- Where wires enter a drone's carbon-fibre arm tube, something must keep them off the cut edge and from rattling.
- Tube bore: 41 mm. The part sits just inside the tube's inner end.
- Every arm carries a braided loom of 14 mm diameter.
- The two rear arms also carry a 12 mm spray hose. One part should suit front and rear arms.
- It stays in place while the arm vibrates and folds; loom and hose pull only lightly on it.
- It meets water, dust, fertiliser and spray mist.
- 8,000 a year.

A soft plug fills the bore and separates the two lines. I cut it from 8 mm EPDM sheet on a steel-rule die: the shape is flat, the die is cheap, and EPDM stands water and fertiliser.

The disc is 41 mm across, the tube's own bore, and is glued in. The holes are 14 and 12 mm, the sizes of loom and hose, so both are held without being squeezed. Their centres lie 10 mm either side of the middle. That leaves 7 mm of rubber between them, 3.5 mm outside the loom and 4.5 mm outside the hose, enough to cut cleanly. In a front arm the hose hole stays empty, which is harmless and saves a second die.

CAD program (build123d, mm):

```python
"""Arm grommet."""

from math import radians, tan
from build123d import *

TUBE_BORE = 41
BUNG_L, BUNG_Z, LOOM_D, HOSE_D = 8, 10, 14, 12
ADD = Mode.ADD
CUT = Mode.SUBTRACT
Z = Vector(0, 0, 1)


def slope(angle):
    return tan(radians(angle))


def cone(at, along, d, length, draft=0):
    on = Plane(Vector(at), z_dir=Vector(along))
    return Solid.make_cone(d / 2, d / 2 - length * slope(draft), length, on) if draft else Solid.make_cylinder(d / 2, length, on)


def boss(at, along, d, length, draft=0, mode=ADD):
    add(cone(at, along, d, length, draft), mode=mode)


with BuildPart() as grommet:
    boss((0, 0, 0), Z, TUBE_BORE, BUNG_L)
    boss((0, BUNG_Z, 0), Z, LOOM_D, BUNG_L, mode=CUT)
    boss((0, -BUNG_Z, 0), Z, HOSE_D, BUNG_L, mode=CUT)

result = grommet.part
```
